The head of a steering tiller is closed by two plastic shells, one on each side of a steel plate 12 mm thick. We want a single post through the plate that both shells are screwed to, and that keeps them the right distance apart.

Measured from the plate's middle, the shells' outer faces lie at 50 mm where the screws go in. Their walls are 2.8 mm thick there, with 9.4 mm holes. The plate has a 14.3 mm hole for the post. The screws are M6 x 10 with a flange under the head. They come out whenever a switch inside is changed, so the threads must last, and the plastic mustn't be crushed.

Hands knock and lean on the shells: take 200 N in any direction at one of them. One per truck, 200 a year.

Steel threads outlast any insert in plastic, so the post is tapped M6 at both ends, 12 mm deep for a 10 mm screw.

Its body is 14 mm thick, to suit the plate's hole, and reaches 47.2 mm to each side, where the shells' inner faces rest on it. From there a 9 mm spigot carries on through the wall and ends flush outside, 100 mm from the other one. The screw's flange lands on the spigot, and the shell is held without being squeezed. A wall formed thinner than 2.8 mm will have a little play.

A sideways 200 N at the shell acts 43 mm from the plate's face: 8.5 N m, or 32 MPa in the body. Ordinary S235 is enough, and it welds well to the plate. The post is turned from bright bar of its own diameter, so that only the ends need cutting.

The part in CadQuery (millimetres):

```python
"""Head post."""

from math import radians, tan
import cadquery as cq

COVER_SLEEVE_D = 9
TILLER_WALL = 2.8
HEAD_POST = (90, 124, 50)
SHELL_POST_D = 14
SHELL_TAP = 12
SHELL_DRILL = 14

end = HEAD_POST[2]

r, spigot, core = SHELL_POST_D / 2, COVER_SLEEVE_D / 2, 2.5
half = [(r, end - TILLER_WALL), (spigot, end - TILLER_WALL), (spigot, end), (3, end), (3, end - SHELL_TAP), (core, end - SHELL_TAP), (core, end - SHELL_DRILL),
        (0, end - SHELL_DRILL - core * tan(radians(20)))]
post = (
    cq.Workplane("XZ")
    .polyline(half + [(u, -v) for u, v in half[::-1]])
    .close()
    .revolve(360, (0, 0, 0), (0, 1, 0))
)

result = post
```
